A robot's forearm is stopped at both ends of its swing by this block on the upper arm, which carries a bought polyurethane buffer at each end and passes up to 32 kN from it into the arm. Taking the block's middle on the arm's flat face as datum, 120 mm from the joint's axis, there is a hard Ø12 pin standing out 12 mm, with an M8 thread 16 mm to each side along the tangent. Each buffer is 40 mm wide radially, 26 high and 31 long, with two M4 screws 22 mm apart; its centre lies 15 mm above the face and 2 mm toward the axis. Lugs on the forearm come to 58 mm from the middle at either end of travel and should then clear the buffer by 1 mm. The turning housing passes 29 mm above the arm's face. 400 a year, oily and dusty surroundings.

Length follows from the lugs: 58 less 31 for the buffer and 1 for the gap is 26 mm each way, so the block is 52 mm long. It is 28 mm high, which clears the housing by 1 mm. Its sides follow the 120 mm circle at 42 mm width, so its flat ends back the whole buffer.

The pin takes the blow. 32 kN over 12 × 12 mm is 222 MPa of bearing pressure, too close to the yield of mild steel, so I choose C45. The pin's hole is reamed 12.5 mm deep and left blind, which keeps the pin captive.

The two M8 screws only clamp. Their heads sit in 9 mm deep counterbores, since nothing may stand above the block. Each end has two M4 threads, 9 mm deep, for the buffer.

Flat bar, milled and drilled in a jig, suits this simple shape. Blackening protects it without changing the fits.

The model, in build123d:

```python
"""Elbow stop."""

import math
from collections import namedtuple
from build123d import *

ARM = 780  # axis 2 to axis 3
X, Y, Z = Vector(1, 0, 0), Vector(0, 1, 0), Vector(0, 0, 1)


def clock(angle, radius=1):
    """A point in the arm's plane: the angle counts from straight up toward the rear."""
    return Vector(math.sin(math.radians(angle)), 0, math.cos(math.radians(angle))) * radius


STOCK = 3
PITCH = {3: 0.5, 4: 0.7, 5: 0.8, 6: 1, 8: 1.25, 10: 1.5, 12: 1.75}
CLEAR = {3: 3.4, 4: 4.5, 5: 5.5, 6: 6.6, 8: 9, 10: 11, 12: 13.5, 16: 18}
GROOVE_W = 3
GROOVE_DEPTH = 1.5
DRILL_POINT, JIG_POINT = 0.182, 0.3  # length of a drill's point in diameters: 140 degrees on the mill, 118 in a jig


def frame(way, point=(0, 0, 0), turn=0):
    """The plane at a point that looks along way."""
    across = Y if abs(way.X) > 0.99 else X - way * way.X
    return Plane(point, x_dir=across.rotate(Axis((0, 0, 0), way), turn), z_dir=way)


def on(way, point=(0, 0, 0), turn=0):
    return frame(way, point, turn).location


Facing = namedtuple("Facing", "name way points size rise hollow", defaults=(2 * STOCK, 0))  # an open face; size: a diameter or (width, height)
Pocket = namedtuple("Pocket", "name way point size rise corner", defaults=(2 * STOCK, 10))  # a face with walls near it
Bore = namedtuple("Bore", "name way point d depth was fit lead", defaults=(0, False, 0))  # was: the hole that is there already
Groove = namedtuple("Groove", "name way point d")
BackFacing = namedtuple("BackFacing", "name way point d outer rise")  # the far side of a flange, out from diameter d
Trim = namedtuple("Trim", "name way point d outer depth start end")  # takes off what stands outside diameter d, between two angles
Tapped = namedtuple("Tapped", "name way points d depth through jig drilled fine", defaults=(False, False, 0, 0))  # fine: the pitch, if it is not the coarse one
Drilled = namedtuple("Drilled", "name way points d depth head rise", defaults=(0, 0))  # through; the points lie under the screw heads
Sink = namedtuple("Sink", "name way points d depth")  # blind, drilled in a jig
Reamed = namedtuple("Reamed", "name way points d depth through jig", defaults=(False, False))


def pitch_of(holes):
    return holes.fine or PITCH[holes.d]


def tap_drill(holes):
    return round(holes.d - pitch_of(holes) + 0.01, 1)


def drilled_depth(holes):
    return holes.depth + 0.6 if isinstance(holes, Reamed) else holes.drilled or holes.depth + 3 * pitch_of(holes)


def spun(points):
    """A solid of revolution about z through (radius, z) points."""
    with BuildPart() as solid:
        with BuildSketch(Plane.XZ):
            Polygon(*points, align=None)
        revolve(axis=Axis.Z)
    return solid.part


def cutter(cut):
    """The room that one machined feature takes out."""
    if isinstance(cut, (Facing, Pocket)):
        with BuildPart() as room:
            with BuildSketch():
                if not isinstance(cut.size, tuple):
                    Circle(cut.size / 2)
                elif isinstance(cut, Pocket):
                    RectangleRounded(*cut.size, cut.corner)
                else:
                    Rectangle(*cut.size)
            extrude(amount=cut.rise)
        return room.part
    r = cut.d / 2
    if isinstance(cut, Bore):
        mouth = [(r + cut.lead, 0), (r, -cut.lead)] if cut.lead else [(r, 0)]
        return spun([(0, 0), *mouth, (r, -cut.depth), (0, -cut.depth)])
    if isinstance(cut, Groove):
        return spun([(r - GROOVE_W / 2, 0), (r + GROOVE_W / 2, 0), (r + GROOVE_W / 2, -GROOVE_DEPTH), (r - GROOVE_W / 2, -GROOVE_DEPTH)])
    if isinstance(cut, BackFacing):
        return spun([(r, 0), (cut.outer / 2, 0), (cut.outer / 2, -cut.rise), (r, -cut.rise)])
    if isinstance(cut, Trim):
        with BuildPart() as room:
            with BuildSketch(Plane.XZ.rotated((0, 0, cut.start))), Locations((r, -cut.depth)):
                Rectangle(cut.outer / 2 - r, cut.depth, align=Align.MIN)
            revolve(axis=Axis.Z, revolution_arc=cut.end - cut.start)
        return room.part
    if isinstance(cut, Sink) or isinstance(cut, Reamed) and cut.jig and not cut.through:
        return spun([(0, 0), (r, 0), (r, -cut.depth), (0, -cut.depth - JIG_POINT * cut.d)])
    if isinstance(cut, Drilled):
        mouth = [(0, cut.rise), (cut.head / 2, cut.rise), (cut.head / 2, 0)] if cut.head else [(0, 0)]
        return spun([*mouth, (r, 0), (r, -cut.depth), (0, -cut.depth)])
    if isinstance(cut, (Tapped, Reamed)) and cut.through:
        return spun([(0, 0), (r, 0), (r, -cut.depth), (0, -cut.depth)])
    core, deep = cut.d - 0.2 if isinstance(cut, Reamed) else tap_drill(cut), drilled_depth(cut)
    return spun([(0, 0), (r, 0), (r, -cut.depth), (core / 2, -cut.depth), (core / 2, -deep), (0, -deep - (JIG_POINT if cut.jig else DRILL_POINT) * core)])


def seats(cut, lift=0):
    """Where a feature stands, or the screws that go with it."""
    return [on(cut.way, Vector(point) + cut.way * lift) for point in getattr(cut, "points", None) or [cut.point]]


def machine(*cuts):
    """Cuts features, in their order, from the part that is being built."""
    for cut in cuts:
        with Locations(*seats(cut)):
            add(cutter(cut), mode=Mode.SUBTRACT)


TOP_NEAR = 98
ARC_R, ARC_OFFSET, ARC_SCREWS = 120, -9, 32  # the elbow's stop, and its angle from the arm's middle line
ARC_AT = Plane(Vector(ARM, TOP_NEAR, 0), x_dir=clock(ARC_OFFSET), z_dir=-Y).location * Pos(0, ARC_R)
ARC_HOLES = [Vector(x, 0, 0) for x in (-ARC_SCREWS / 2, ARC_SCREWS / 2)]
ARC_DOWEL, ARC_DOWEL_LENGTH = Reamed("elbow stop dowel", -Y, [ARC_AT.position], 12, 12, jig=True), 24  # it takes the blow, between the two screws
ARC_LENGTH, ARC_WIDTH, ARC_T = 52, 42, 28
BUFFER = (40, 26)
BUFFER_SCREWS = 22
BUFFER_R = ARC_R - 2
ARC_BOLTS = Drilled("screw holes", Z, [p + Z * (ARC_T - 9) for p in ARC_HOLES], CLEAR[8], ARC_T - 9, 14, 9)
ARC_PIN = Reamed("dowel hole", -Z, [Vector()], ARC_DOWEL.d, ARC_DOWEL_LENGTH - ARC_DOWEL.depth + 0.5, jig=True)  # blind, so that the dowel is captive
BUFFERS_AT = [on(way, way * ARC_LENGTH / 2 + Vector(0, BUFFER_R - ARC_R, ARC_T - BUFFER[1] / 2)) for way in (X, -X)]
ARC_THREADS = [Tapped("buffer holes", at.z_axis.direction, [at.position + Y * side * BUFFER_SCREWS / 2 for side in (1, -1)], 4, 9, jig=True) for at in BUFFERS_AT]


def arc_layers():
    with BuildSketch() as outline:
        with Locations((0, -ARC_R)):
            Circle(ARC_R + ARC_WIDTH / 2)
            Circle(ARC_R - ARC_WIDTH / 2, mode=Mode.SUBTRACT)
        Rectangle(ARC_LENGTH, 2 * ARC_WIDTH, mode=Mode.INTERSECT)
        fillet(outline.vertices(), 1)
    return [(outline.sketch, 0, ARC_T)]


def milled(layers, *work):
    with BuildPart() as piece:
        for outline, foot, top in layers:
            with BuildSketch(Plane.XY.offset(foot)):
                add(outline)
            extrude(amount=top - foot)
        machine(*work)
    return piece.part


result = milled(arc_layers(), ARC_BOLTS, ARC_PIN, *ARC_THREADS)
```
